Each end of a film roll needs a hub that centres it and keeps it from wandering sideways. Two go into a machine, so 800 a year.

Datum: the plane where the hub faces the film's end, on the roll's axis, outward positive. The core's bore is 76.2 mm, the film is 115 wide, and a full roll weighs 60 N, half on each hub. A steel sleeve is pressed into the hub from the film side: its knurled seat is 12 in diameter and ends at +13, and its shoulder, 14 in diameter, bears on the hub at -6. The sleeve screws onto an M10 axle, and its outer end turns in a fixed seat whose face is at +14.

To change a roll, the user unscrews one hub by hand, often in gloves and without tools.

I turn the hub from a sawn 6061 billet, since every fit is round and concentric, and mill only the grips. It is anodised, as hands touch it at each roll change.

A boss 75.9 across and 6 long enters the core with 0.15 mm of play all round; a 2 mm radius on its edge helps it in. The flange is 102 across, so it stands 13 mm beyond the boss and stops the roll from moving sideways. It is 13 thick, which leaves 1 mm to the fixed seat. Boss and flange together give the sleeve 19 mm of press length, enough to keep the hub square on it.

For gloved fingers I mill three pockets into the outer face, 10 deep, between radii of 26 and 45. The 9 mm spokes between them give the fingers something to turn against. A 3 mm floor remains toward the film, so the flange's inner face stays unbroken.

CAD program (OpenSCAD, mm):

```openscad
// Hub. z = 0 is the flange's face toward the film.

$fn = 96;

HUB_D = 102;
HUB_T = 13;
CORE_D = 75.9;
CORE_T = 6;
HUB_POCKET = [26, 45, 10];  // inner radius, outer radius, depth
SLEEVE_FIT = 12;

pockets = true;

near = HUB_POCKET[0];
far = HUB_POCKET[1];
depth = HUB_POCKET[2];

eps = 0.01;
fine = 192;  // facets of the large circles

// Rounds the outer corners of a 2D shape.
module rounded(r) {
    offset(r = r) offset(delta = -r) children();
}

// Half section of the hub: x is the radius, y is the height.
module profile() {
    difference() {
        union() {
            // core, running up into the flange
            translate([0, -CORE_T])
                rounded(2, $fn = 48) square([CORE_D / 2, CORE_T + HUB_T / 2]);
            // flange
            rounded(1.5, $fn = 48) square([HUB_D / 2, HUB_T]);
        }
        // bore for the sleeve
        translate([-1, -CORE_T - 1])
            square([SLEEVE_FIT / 2 + 1, CORE_T + HUB_T + 2]);
    }
}

module grips() {
    rounded(7) difference() {
        circle(far, $fn = fine);
        circle(near, $fn = fine);
        for (i = [0:2])
            rotate(105 + i * 120)
                translate([far / 2, 0]) square([far + 2, 9], center = true);
    }
}

difference() {
    rotate_extrude($fn = fine) profile();
    if (pockets)  // grips for the fingers, between three spokes
        translate([0, 0, HUB_T - depth])
            linear_extrude(depth + eps) grips();
}
```
